Background: a robot's metal foot fills only the bottom of its size 42 running shoe. Without something under the laces, the upper would fold and the shoe would slip.

Requirements, from the crossing of the ankle axes:
- Fill the forefoot of a soft upper about 2 mm thick. Inside, it is about 80 mm wide at the sole. Its roof falls from the height of the ankle axes, 90 mm ahead of them, to about 22 mm below at 150 mm ahead.
- Stand on the foot's flat top, 36 mm below the axes. A rib 24 mm wide runs along its middle, 14 mm high at 46 mm ahead and ending 3 mm high at 108 mm.
- M4 screws come up from below at 70 mm ahead, 19 mm to each side, and at 120 mm ahead in the middle.
- Keep clear of the ankle less than 40 mm ahead; the shin leans over the instep.
- Carry the tension of the laces, often wet.
- As light as possible: it is at the end of the leg. 100 a year.

The outside has to follow a shoe, so it is a free curve in every direction. Powder printing in PA12 makes that without a tool, and the nylon stands wet shoes and repeated flexing.

The form is a shell 2.5 mm thick, thinning to about 1.7 mm in the roof 140 mm ahead of the ankle, set 0.5 mm inside the upper so that the shoe slides on and the laces then pull it tight. It is open toward the ankle and has a low opening at the toe end, so loose powder falls out and no material is spent inside.

It starts 46 mm ahead of the ankle, and the top of its rear edge leans forward, away from the shin. The floor is cut open 25 mm wide over the foot's rib, which then also keeps the form from turning.

Threads in nylon would not last long under the pull of the laces. Three bosses 11 mm across therefore take threaded inserts, melted into 5.6 mm holes. The usual M4 insert is made for that size; a 5 mm hole is 0.6 mm too small, and the insert's pilot does not enter it. The bosses leave 2.7 mm of nylon round each hole.

CAD program (build123d, mm):

```python
"""Shoe form. Fills the forefoot; a shell that is open behind"""

import math
from bisect import bisect
from dataclasses import dataclass
from functools import cache
from itertools import accumulate
from build123d import *

SHELL = 2.5
PITCH = {2: 0.4, 2.5: 0.45, 3: 0.5, 4: 0.7, 5: 0.8, 6: 1, 8: 1.25}
SINK_UNDER = 0.15  # a countersunk head lies so far under its face
Y = Vector(0, 1, 0)
Z = Vector(0, 0, 1)
CUT = Mode.SUBTRACT


def spot(origin, z_dir, x_dir=None):
    return Plane(origin, x_dir=x_dir, z_dir=z_dir).location


def across(x):
    """Side view at x: sketch in (y, z), extrude toward +x."""
    return Plane.YZ.offset(x)


def level(z):
    return Plane.XY.offset(z)


def closed(plane, corners):
    """A face through corners, each given as one point, two points of a chamfer or three of an arc."""
    edges = []
    for here, onward in zip(corners, corners[1:] + corners[:1]):
        if len(here) > 1:
            edges.append(Edge.make_three_point_arc(*here) if len(here) == 3 else Edge.make_line(*here))
        if (onward[0] - here[-1]).length > 1e-6:
            edges.append(Edge.make_line(here[-1], onward[0]))
    face = Face(Wire(edges))
    return plane * (face if face.normal_at().Z > 0 else -face)


def outline(plane, points, chamfers=False):
    """A polygon of (u, v) or (u, v, size); size is the corner's radius, or its chamfer."""
    corners = []
    for before, point, after in zip(points[-1:] + points[:-1], points, points[1:] + points[:1]):
        at, size = Vector(*point[:2]), point[2] if len(point) > 2 else 0
        back, on = ((Vector(*p[:2]) - at).normalized() for p in (before, after))
        half = math.radians(back.get_angle(on)) / 2
        if not size:
            corners.append([at])
        elif chamfers:
            corners.append([at + back * size, at + on * size])
        else:
            crown = at + (back + on).normalized() * (size / math.sin(half) - size)
            corners.append([at + back * (size / math.tan(half)), crown, at + on * (size / math.tan(half))])
    return closed(plane, corners)


def oblong(plane, u0, u1, v0, v1, r=0):
    return outline(plane, [(u0, v0, r), (u1, v0, r), (u1, v1, r), (u0, v1, r)])


def disc(plane, u, v, d):
    return plane * Pos(u, v) * Face(Wire.make_circle(d / 2))


def half_section(points, plane=Plane.XZ):
    """Half the section of a turned shape, from (diameter, z) or (diameter, z, chamfer)."""
    return outline(plane, [(p[0] / 2, *p[1:]) for p in points], chamfers=True)


def cut_turned(spots, points):
    """Cuts the turned shape at every spot."""
    with Locations(*spots):
        add(Solid.revolve(half_section(points), 360, Axis.Z), mode=CUT)


def bore(spots, d, depth, lead_in=0):
    mouth = [(d + 2 * lead_in, 0), (d, -lead_in)] if lead_in else [(d, 0)]
    cut_turned(spots, [(0, 0), *mouth, (d, -depth), (0, -depth)])


@dataclass(frozen=True)
class Screws:
    """Like screws. A spot lies under the head, with the shank along its -z; grip is what the screw passes before its thread."""

    kind: str
    d: float
    length: int
    grip: float
    spots: list

    @property
    def name(self):
        return f"{self.kind} M{self.d}x{self.length}"

    def threads(self, depth):
        """The tapped holes of a bought part that takes these screws."""
        ends = lambda at: [tuple((at * Pos(0, 0, -z)).position) for z in (self.grip, self.grip + depth)]
        return [{"male": False, "d": self.d, "pitch": PITCH[self.d], "from": ends(at)[0], "to": ends(at)[1]} for at in self.spots]


def section_wire(x, y0, y1, z0, z1, fullness, mid):
    """A superellipse across X, widest at height mid. Fullness 2 is an ellipse, 6 nearly square."""
    y, half, edges = (y0 + y1) / 2, (y1 - y0) / 2, []
    for high in (z1 - mid, z0 - mid):
        turns = [k * math.pi / 400 for k in range(401)]
        rise = [abs(math.sin(t)) ** (2 / fullness) if 0 < k < 400 else 0 for k, t in enumerate(turns)]
        fine = [Vector(x, y + half * math.copysign(abs(math.cos(t)) ** (2 / fullness), math.cos(t)), mid + high * r) for t, r in zip(turns, rise)]
        run = [0, *accumulate((b - a).length for a, b in zip(fine, fine[1:]))]
        steps = [(bisect(run, s := run[-1] * k / 12) - 1, s) for k in range(1, 12)]
        points = [fine[0], *(fine[i] + (fine[i + 1] - fine[i]) * ((s - run[i]) / (run[i + 1] - run[i])) for i, s in steps), fine[-1]]
        ways = [Vector(0, 0, way * high).normalized() * (run[-1] / 12) for way in (1, -1)]
        edges.append(Edge.make_spline(points, ways, parameters=list(range(13)), scale=False))
    return Wire(edges)


def domed(row, depth, about=None):
    """Rows that close an end: a dome, or the section turned about its own "y" or "z"."""
    x, y0, y1, z0, z1, fullness, mid = row
    y, rows = (y0 + y1) / 2, []
    for f in (0.12, 0.2, 0.3, 0.4, 0.5, 0.6, 0.7, 0.8, 0.87, 0.93, 0.97, 0.99, 1):
        along = (1 - (1 - f * f) ** (fullness / 2)) ** (1 / fullness)
        fy, fz, full = along if about == "y" else f, along if about == "z" else f, fullness * (0.72 + 0.28 * f ** 3 if about else 1)
        rows.append((x + depth * (1 - math.sqrt(1 - f * f)), y + (y0 - y) * fy, y + (y1 - y) * fy, mid + (z0 - mid) * fz, mid + (z1 - mid) * fz, full, mid))
    return rows


def evened(rows, count):
    """Rows at even steps, on curves through the given ones that never overshoot them."""
    steps = [math.hypot(b[0] - a[0], max(abs(v - u) for u, v in zip(a[1:5], b[1:5]))) for a, b in zip(rows, rows[1:])]
    rates = [[(v - u) / h for u, v in zip(a, b)] for a, b, h in zip(rows, rows[1:], steps)]
    slopes = [rates[0], *([2 * p * q / (p + q) if p * q > 0 else 0 for p, q in zip(a, b)] for a, b in zip(rates, rates[1:])), rates[-1]]
    out = []
    for i in range(count):
        s, k = i * sum(steps) / (count - 1), 0
        while k < len(steps) - 1 and s > steps[k]:
            s, k = s - steps[k], k + 1
        t, h = s / steps[k], steps[k]
        out.append([(1 + 2 * t) * (1 - t) ** 2 * a + t * (1 - t) ** 2 * h * p + t * t * (3 - 2 * t) * b + t * t * (t - 1) * h * q
                    for a, b, p, q in zip(rows[k], rows[k + 1], slopes[k], slopes[k + 1])])
    return out


def sculpted(rows, at=Plane.XY, wall=0, start=0, end=0, about=None, count=24, rocker=(0, math.inf)):
    """A smooth solid along X through rows (x, y0, y1, z0, z1, fullness, mid), with domes start and end deep. With wall: the room inside it.
    rocker: the x from which it curves upward, and the radius."""
    rows = [[*r[:6], r[6] if len(r) > 6 else (r[3] + r[4]) / 2] for r in rows]
    rows[0][0], rows[-1][0] = rows[0][0] + start, rows[-1][0] - end
    slope = lambda k, i: (rows[k + 1][i] - rows[k - 1][i]) / (rows[k + 1][0] - rows[k - 1][0]) if 0 < k < len(rows) - 1 else 0
    rows = [(r[0], *(r[i] + (wall if i % 2 else -wall) * math.hypot(1, slope(k, i)) for i in range(1, 5)), *r[5:]) for k, r in enumerate(rows)]
    for way, depth in ((1, start), (-1, end)):
        first, *rest = rows[::way]
        first = (first[0] - way * (depth - wall if depth else bool(wall)), *first[1:])
        rows = [*(domed(first, way * (depth - wall), about) if depth else [first]), *rest][::way]
    lift = lambda x: Pos(0, 0, max(0, x - rocker[0]) ** 2 / (2 * rocker[1]))
    return Solid.make_loft([at * (lift(row[0]) * section_wire(*row)) for row in evened(rows, count)])


INSOLE = -42
FOOT_PLATE_T = 6
LUG_X = 12
RIB_END = (-108, 3)  # y and height at which the rib of the forefoot ends, under the ball of the foot
FORM_SCREWS = Screws("Sunk screw", 4, 12, FOOT_PLATE_T - SINK_UNDER, [spot((x, y, INSOLE + SINK_UNDER), -Z) for x, y in ((-19, -70), (19, -70), (0, -120))])
LAST = Plane((0, 0, 0), x_dir=Z, z_dir=Y)
UPPER_ROWS = [(-50, -43, 43, -178, 84, 3, -78), (-36, -43, 43, -179, 85, 3, -72), (-25, -41, 41, -168, 85, 2.8, -45), (-14, -39, 39, -132, 84, 2.7, -15),
              (0, -39, 39, -94, 83, 2.7, 0), (16, -37, 37, -72, 82, 2.8, 0), (36, -35, 35, -62, 83, 3, -6), (60, -33, 33, -65, 86, 3.2, -12)]
UPPER_T = 2


@cache
def shoe_room(wall):
    return sculpted(UPPER_ROWS, LAST, wall)


top = INSOLE + FOOT_PLATE_T
with BuildPart(mode=Mode.PRIVATE) as room:
    add(shoe_room(UPPER_T + 0.5 + SHELL))
    extrude(oblong(level(top + SHELL), -60, 60, -190, 0), 80, mode=Mode.INTERSECT)
    for at in FORM_SCREWS.spots:
        extrude(disc(level(top), at.position.X, at.position.Y, 11), 12, mode=CUT)
with BuildPart() as form:
    add(shoe_room(UPPER_T + 0.5))
    extrude(outline(across(-70), [(-46, top), (-46, -4), (-78, 22), (-152, 22), (-152, top)]), 140, mode=Mode.INTERSECT)
    add(room.part, mode=CUT)
    extrude(oblong(level(top), -LUG_X - 0.5, LUG_X + 0.5, RIB_END[0] - 1, 0), 16, mode=CUT)
    bore([at * Pos(0, 0, -FORM_SCREWS.grip) for at in FORM_SCREWS.spots], 5.6, 10)  # for melted-in M4 inserts

result = form.part
```
